This is the worm of a space mechanism's joint. A gear motor turns it, and it turns a bronze wheel. Positions are along the worm's axis from the wheel's centre, in mm.

- Wheel: 28 teeth, module 1, 20 degree pressure angle, axes 20 mm apart, 28.1 mm pitch diameter.
- The wheel must not drive the worm back at a friction of 0.08.
- Bearings: 5 x 11 x 5 at -17 to -12; 8 x 16 x 5 at 26 to 31.
- Motor: its shaft ends in a tongue 2.4 thick and 4 wide, from 25 to 31.5.
- The worm goes in from the motor's side through a 15 mm bore, past a wheel already in place.
- Thrust 71 N; up to 1,900 rpm; vacuum grease; -40 to 60 °C.
- Eight a year.

The wheel decides the diameter: with 20 mm between centres, the worm's pitch diameter is 11.9 mm. Holding without power decides the number of starts. One start gives a lead angle of asin(1/11.9) = 4.8 degrees, just under the friction angle of atan(0.08 / cos 20°) = 4.9 degrees.

The thread is 13.9 mm over its tips and so passes the 15 mm bore. Its ends taper off, so the worm can be screwed in past the wheel.

420 stainless is turned, the thread is cut, and the piece is hardened to 50 HRC. The journals are ground afterwards and the flanks polished, because sliding wears this pair.

The shank is 9.2 mm on the motor's side and 7 mm on the other. It steps down at each bearing, and stops 0.15 mm short of the larger one, whose inner ring is bonded on. The motor's tongue drives a 2.5 mm slot that runs through that journal. The slot ends in a drilled round hole, since a square root could crack in the quench.

The model, in CadQuery:

```python
"""Worm. One start, right-handed; the motor's tongue drives its slot. Hardened, with ground journals; the flanks are polished, not thread-ground"""

import cadquery as cq
from math import asin, cos, degrees, hypot, pi, radians, tan

LEAD_IN = 0.4
MODULE = 1
PRESSURE = 20
BACKLASH = 0.12
WORM_D, WORM_LENGTH, WORM_SHANK = 11.9, 16, 9.2  # pitch diameter, thread, shank
LEAD_ANGLE = degrees(asin(MODULE / WORM_D))  # under 5 degrees: it locks itself at a friction of 0.08, and below that the motor's detent holds it
WORM_LEAD = pi * MODULE / cos(radians(LEAD_ANGLE))
WORM_FAR = -12
WORM_NEAR = 26
WORM_PLAY = 0.15
TONGUE, TONGUE_LENGTH = 2.4, 6
B688, B685 = (8, 16, 5), (5, 11, 5)  # bore, outside, width
GLUE_FIT = 0.03


def chamfered(corners):
    """Points of a closed outline; a third number at a corner is its chamfer."""
    points = []
    for before, (u, v, *cut), after in zip(corners[-1:] + corners[:-1], corners, corners[1:] + corners[:1]):
        for p in (before, after) if cut else ():
            share = cut[0] / hypot(p[0] - u, p[1] - v)
            points.append((u + (p[0] - u) * share, v + (p[1] - v) * share))
        points += [] if cut else [(u, v)]
    return points


def half_section(corners):
    """The sketch of a turned piece, from (diameter, z[, chamfer])."""
    return cq.Workplane("XZ").polyline(chamfered([(d / 2, *rest) for d, *rest in corners])).close()


WORM_POCKET = WORM_FAR - B685[2]
WORM_END, WORM_SLOT = WORM_NEAR + B688[2], TONGUE_LENGTH + 0.5
WORM_SLOT_ROOT = WORM_END - WORM_SLOT
WORM_ROOT, WORM_TIP = WORM_D - 2.5 * MODULE, WORM_D + 2 * MODULE
WORM_GAP = (WORM_LEAD + BACKLASH) / 2 - 2.5 * MODULE * tan(radians(PRESSURE))  # at the root


def worm_section():
    half, ramp, near_face = WORM_LENGTH / 2, (WORM_TIP - WORM_SHANK) / 2, WORM_NEAR - WORM_PLAY
    return [(0, WORM_POCKET), (B685[0], WORM_POCKET, LEAD_IN), (B685[0], WORM_FAR), (B685[0] + 2, WORM_FAR), (B685[0] + 2, -half - 2 * ramp / 3 - 1), (WORM_TIP, ramp - half - 0.5),
            (WORM_TIP, half - ramp + 0.5), (WORM_SHANK, half + 0.5), (WORM_SHANK, near_face), (B688[0] - GLUE_FIT, near_face), (B688[0] - GLUE_FIT, WORM_END, LEAD_IN), (0, WORM_END)]


wide = WORM_GAP / 2 + (2.25 * MODULE + 0.2) * tan(radians(PRESSURE))
path = cq.Wire.makeHelix(WORM_LEAD, WORM_LEAD, WORM_D / 2)
turn = (
    cq.Workplane("XZ")
    .polyline([(WORM_ROOT / 2, -WORM_GAP / 2), (WORM_TIP / 2 + 0.2, -wide), (WORM_TIP / 2 + 0.2, wide), (WORM_ROOT / 2, WORM_GAP / 2)])
    .close()
    .sweep(cq.Workplane(obj=path), isFrenet=True)
)

worm = half_section(worm_section()).revolve(360, (0, 0, 0), (0, 1, 0))
for k in range(-3, 3):
    worm = worm.cut(turn.translate((0, 0, k * WORM_LEAD)))

slot_half = (TONGUE + 0.1) / 2
slot = (
    cq.Workplane("YZ")
    .moveTo(-slot_half, WORM_END)
    .lineTo(-slot_half, WORM_SLOT_ROOT)
    .threePointArc((0, WORM_SLOT_ROOT - slot_half), (slot_half, WORM_SLOT_ROOT))  # drilled round, so that it doesn't crack in the quench
    .lineTo(slot_half, WORM_END)
    .close()
    .extrude(WORM_TIP / 2, both=True)
)

result = worm.cut(slot)
```
